Behind each drop-down flap of a light-tight cabinet lies a steel channel that traps light, and this part closes one end of it and carries one pivot of the flap. Take the pivot's centre as datum. The channel reaches 15 mm above and below it and 14.5 mm inward; the cabinet wall's inner face is 7.5 mm outward, and a frame's lower edge lies 15 mm above. The pivot is a shoulder screw, 4 mm in diameter with a 4 mm long shoulder. Coating and weld scatter can set the flap up to 0.5 mm further out, yet it must still close flat. Opened, the flap levers up on each pivot with about 5 N, or 70 N when a hand pulls its far edge down with 12 N. There are three flaps with two pivots each, so 3,000 plates a year.

The load is small: 70 N on a 4 mm pin in 1.5 mm sheet is 70/(4 x 1.5) = 12 MPa. What matters is closing the channel and letting the flap find its own seat. A flat laser-cut plate of 1.5 mm DC01 does both, can be welded to the channel, and fits either end.

It is 31.5 x 22 mm. That covers the channel from its back to the cabinet wall, meets the frame above, and runs 1.5 mm past the channel below.

The pivot hole is a slot, 4.4 mm wide and 4.9 mm long. Its extra 0.5 mm lies wholly on the outward side, so the flap can move out by the expected scatter but gains no extra play inward. The 4 mm shoulder spans the plate and leaves room to turn freely.

CAD program (OpenSCAD, mm):

```openscad
// Pivot plate.

$fn = 96;

T = 1.5;
PIVOT_IN = 9;
PIVOT_D = 4;
PIVOT_FLOAT = 0.5;
BAR_H = 30;
BAR_DEEP = 22;

eps = 0.01;

// closes the bar's end, and butts against the hatch frame
difference() {
    translate([-BAR_H / 2 - T, PIVOT_IN - BAR_DEEP - T, 0])
        cube([BAR_H + T, BAR_DEEP, T]);

    // the pivot floats outward, so that the coated flap shuts flat on its frame
    translate([0, 0, -eps])
        linear_extrude(T + 2 * eps)
            hull()
                for (y = [0, PIVOT_FLOAT])
                    translate([0, y])
                        circle(d = PIVOT_D + 0.4);
}
```
